The inner layer of a pliers grip covers the steel handle and the root of a return spring, and shows as a glossy red collar. Datum: the pliers' pivot, jaws shut; handle toward +x and −y.

- Handle (x range × thickness): 3.8 to 9.5 × 5.6 mm at y = −22; 13.6 to 18.5 × 5.5 at −44; 18.7 to 22.9 × 4.7 at −66; ends at −86.
- A leaf spring, 4 × 0.5 mm, roots on the handle's inner side at (11.4, −40.3), where a pad as wide as the spring stands about 0.75 mm out of the handle and carries its 6 mm tail. It runs forward 27° inward from +y, turns 16° further inward after 17 mm, and leaves at the front. It must be free to bend toward the handle.
- Its rivet, 3 mm behind the root, has round heads 2.45 mm wide and 0.8 mm high, 5 mm apart.
- A black cushion covers all behind y = −26; with it the grip is at most 12 mm thick.
- Stays clear of x = 0.
- Fitted last, and must not pull off in use.
- The maker cannot dip-coat.
- 400,000 a year.

Fitted over a bowed handle with a spring already on it, the liner has to stretch. It is a sleeve of soft glossy TPU, moulded on a steel core that it is blown off afterwards.

Behind the spring's root the bore is 0.2 mm smaller than the handle on each side, so the sleeve holds by its own tension. Dimples drop over both rivet heads and resist pulling. Most of the wall is 1 to 1.7 mm thick, within an 8 mm section that leaves room for the cushion.

A pocket on the inner side hugs the spring's tail at 4 mm wide, then opens 1° a side toward the front, so the arm can bend toward the handle without rubbing. The collar swells into a nose round the spring's exit but stays about 0.4 mm short of the centre line.

A 1.5 mm hole in the rear end lets air out as the sleeve goes on.

CAD program (FreeCAD, mm):

```python
"""Grip liner."""

import FreeCAD as App
import Part
from FreeCAD import Vector
from math import asin, cos, degrees, radians, sin, sqrt, tan

OPENING = 20  # angle at which the springs hold the jaws
BEVEL_WIDTH, BEVEL_HEIGHT = 1.5, 1.2
FORGE_DRAFT = 7
LEAF_THICK = 0.5
LEAF_WIDTH = 4
CROSSING = 18.7  # the leaves meet this far behind the pivot
BLADE_ANGLE, BLADE_LENGTH = 43, 9.5  # the blade begins inside the grip
ARM_LENGTH, TAIL_LENGTH = 17, 6  # the arm flexes with the blade, the tail lies on the seat
LEAF_BEND, LEAF_RADIUS = 16, 4  # the knee between arm and blade
RIVET_DIA, RIVET_GRIP = 1.4, 5  # a solid rivet 1.4 x 7, set through handle and leaf
POCKET_DEPTH, POCKET_DRAFT = 4.5, 1
GRIP_THICK, LINER_THICK = 10, 8
GRIP_ROUNDING = 0.44  # corner radius as a share of a section's smaller side
GRIP_STRETCH = 0.2  # behind the leaf's root the sleeve's bore is this much smaller than the handle, a side
VENT_DIA = 1.5  # left by the core's pilot; it lets the air out as the sleeve goes on
BAR_ROWS = [
    (-6, -0.5, 7.2, 8.8), (-8, -0.5, 6.8, 7.9), (-10, -0.5, 6, 7), (-12.5, -0.5, 5.9, 6.3),
    (-15, 0.1, 6.6, 6), (-18, 1.7, 7.9, 5.8), (-22, 3.8, 9.5, 5.6),
    (-27, 6.4, 11.7, 5.6), (-34, 9.6, 14.7, 5.6), (-44, 13.6, 18.5, 5.5),
    (-55, 17.1, 21.7, 5), (-66, 18.7, 22.9, 4.7), (-76, 17.8, 21.8, 4.4),
    (-82, 16.5, 20.1, 3.9), (-85, 15.9, 18.9, 3.2), (-86, 16.3, 17.9, 2),
]
LINER_ROWS = [
    (-21.7, 3, 10, 6.7), (-22.4, 1.5, 10.8, 7.6), (-23.5, 0.4, 11.3, 7.9), (-24.7, 0.9, 11.8, LINER_THICK),
    (-26.2, 2.2, 12.4, LINER_THICK), (-29, 3.8, 13.6, LINER_THICK), (-33, 5.8, 15.3, LINER_THICK),
    (-40, 9.1, 18.1, LINER_THICK), (-48, 12.6, 21.1, LINER_THICK), (-56, 15.7, 23.4, 7.9),
    (-64, 17.3, 24.3, 7.7), (-72, 17, 23.9, 7.4), (-79, 15.7, 22.5, 7.1), (-84, 14.4, 20.8, 6.5),
    (-87, 14.5, 19.5, 5.2), (-88.2, 15.4, 18.6, 3.2),
]
FOAM_ROWS = [
    (-25.7, 1.5, 12.6, 8.8), (-26.8, 1.9, 13.4, 9.5), (-29, 3, 14.5, 9.9),
    (-33, 4.8, 16.3, GRIP_THICK), (-40, 8, 19.2, GRIP_THICK), (-48, 11.2, 22.2, GRIP_THICK),
    (-56, 14.2, 24.6, GRIP_THICK), (-64, 16.2, 25.5, GRIP_THICK), (-72, 15.9, 25.1, GRIP_THICK),
    (-79, 14.6, 23.6, 9.7), (-84, 13.2, 22, 9), (-87, 13.1, 20.7, 7.6), (-89.7, 14.7, 19, 4.4),
    (-90.8, 15.8, 18.2, 2.4),
]
REST_END = ARM_LENGTH + BLADE_LENGTH
LEAF_RIVET = App.Placement(Vector(-TAIL_LENGTH / 2, 0, LEAF_THICK), App.Rotation())
SEAT = (
    App.Placement(Vector(0, 0, 0), App.Rotation(Vector(0, 0, 1), -OPENING / 2))
    * App.Placement(Vector(0, -CROSSING, 0), App.Rotation())
    * App.Placement(Vector(0, 0, 0), App.Rotation(Vector(0, 0, 1), 90 + BLADE_ANGLE + OPENING / 2))
    * App.Placement(Vector(0, 0, 0), App.Rotation(Vector(1, 0, 0), -90))
    * App.Placement(Vector(-BLADE_LENGTH, 0, 0), App.Rotation())
    * App.Placement(Vector(0, 0, 0), App.Rotation(Vector(0, 1, 0), LEAF_BEND))
    * App.Placement(Vector(-ARM_LENGTH, 0, -LEAF_THICK), App.Rotation())
)
VENT = Vector(sum(FOAM_ROWS[-1][1:3]) / 2, FOAM_ROWS[-1][0], 0)


def forged_bar(undersize=0):
    """Shank and handle as forged: a bevelled bar, drafted from mid thickness. Undersize, it is the sleeve's bore."""
    seat_y = SEAT.Base.y
    sections = []
    for y, inner, outer, thick in BAR_ROWS:
        if y < seat_y:
            inner, outer, thick = inner + undersize, outer - undersize, thick - 2 * undersize
        half_width, side = (outer - inner) / 2, thick / 2 - min(BEVEL_HEIGHT, thick / 4)
        bevel = [(half_width - side * tan(radians(FORGE_DRAFT)), side),
                 (half_width - min(BEVEL_WIDTH, half_width / 2), thick / 2)]
        flank = [(x, -z) for x, z in bevel[::-1]] + [(half_width, 0)] + bevel
        outline = flank + [(-x, -z) for x, z in flank]
        middle = inner + half_width
        sections.append(Part.makePolygon([Vector(middle + x, y, z) for x, z in outline], True))
    return Part.makeLoft(sections, True, False, False, 8)


def make_leaf_rivet():
    """Round-head solid rivet as set"""
    rim, crown = 1.75 * RIVET_DIA / 2, 0.6 * RIVET_DIA
    head_radius = (rim**2 + crown**2) / (2 * crown)
    rim_latitude = degrees(asin((head_radius - crown) / head_radius))
    head = Part.makeSphere(
        head_radius, Vector(0, 0, crown - head_radius), Vector(0, 0, 1), rim_latitude, 90, 360
    )
    set_head = head.mirror(Vector(0, 0, -RIVET_GRIP / 2), Vector(0, 0, 1))
    shank = Part.makeCylinder(RIVET_DIA / 2, RIVET_GRIP, Vector(0, 0, -RIVET_GRIP))
    return shank.fuse(head).fuse(set_head)


def leaf_side(start, depth):
    """Side view of a band under a leaf's face, from x = start to the crossing."""
    bend = radians(LEAF_BEND)
    knee = LEAF_RADIUS * tan(bend / 2)  # from the corner to where the bend begins
    bend_start = Vector(ARM_LENGTH - knee, 0, LEAF_THICK)
    bend_middle = bend_start + Vector(sin(bend / 2), 0, 1 - cos(bend / 2)) * LEAF_RADIUS
    bend_end = Vector(ARM_LENGTH + knee * cos(bend), 0, LEAF_THICK + knee * sin(bend))
    tip = Vector(ARM_LENGTH + BLADE_LENGTH * cos(bend), 0, LEAF_THICK + BLADE_LENGTH * sin(bend))
    down = Vector(0, 0, -depth)
    down_middle = Vector(depth * sin(bend / 2), 0, -depth * cos(bend / 2))
    down_blade = Vector(depth * sin(bend), 0, -depth * cos(bend))
    root = Vector(start, 0, LEAF_THICK)
    return Part.Face(Part.Wire([
        Part.makeLine(root, bend_start),
        Part.Arc(bend_start, bend_middle, bend_end).toShape(),
        Part.makeLine(bend_end, tip),
        Part.makeLine(tip, tip + down_blade),
        Part.makeLine(tip + down_blade, bend_end + down_blade),
        Part.Arc(bend_end + down_blade, bend_middle + down_middle, bend_start + down).toShape(),
        Part.makeLine(bend_start + down, root + down),
        Part.makeLine(root + down, root),
    ]))


def leaf_pocket():
    """Room in the liner: it hugs the leaf's tail, and widens to let the arm bend toward its handle"""
    edge = LEAF_WIDTH / 2
    mouth = edge + (TAIL_LENGTH + REST_END) * tan(radians(POCKET_DRAFT))
    corners = [(-TAIL_LENGTH, -edge), (REST_END, -mouth), (REST_END, mouth), (-TAIL_LENGTH, edge)]
    outline = Part.makePolygon([Vector(x, y, -2 * POCKET_DEPTH) for x, y in corners], True)
    plan = Part.Face(outline).extrude(Vector(0, 0, 4 * POCKET_DEPTH))
    side = leaf_side(-TAIL_LENGTH, POCKET_DEPTH).translated(Vector(0, -LEAF_WIDTH, 0))
    pocket = side.extrude(Vector(0, 2 * LEAF_WIDTH, 0)).common(plan)
    pocket.Placement = SEAT
    return pocket


def grip_bore():
    """The sleeve's hollow: handle, leaf pocket, dimples that catch on the leaf's rivet, and vent"""
    rivet = make_leaf_rivet()
    rivet.Placement = SEAT * LEAF_RIVET
    vent = Part.makeCylinder(VENT_DIA / 2, BAR_ROWS[-2][0] - VENT.y, VENT, Vector(0, 1, 0))
    return forged_bar(GRIP_STRETCH).fuse(leaf_pocket()).fuse(rivet).fuse(vent)


def grip_body(rows):
    sections = []
    for y, inner, outer, thick in rows:
        corners = [
            Vector(inner, y, -thick / 2), Vector(outer, y, -thick / 2),
            Vector(outer, y, thick / 2), Vector(inner, y, thick / 2),
        ]
        radius = GRIP_ROUNDING * min(outer - inner, thick)
        arcs = []
        for i, corner in enumerate(corners):
            back = (corners[i - 1] - corner).normalize()
            ahead = (corners[(i + 1) % 4] - corner).normalize()
            arcs.append((
                corner + back * radius,
                corner + (back + ahead) * (radius * (1 - sqrt(0.5))),
                corner + ahead * radius,
            ))
        edges = []
        for i, arc in enumerate(arcs):
            edges.append(Part.makeLine(arcs[i - 1][2], arc[0]))
            edges.append(Part.Arc(*arc).toShape())
        sections.append(Part.Wire(edges))
    return Part.makeLoft(sections, True, False, False, 8)


result = grip_body(LINER_ROWS).cut(grip_bore())
Part.show(result)
```
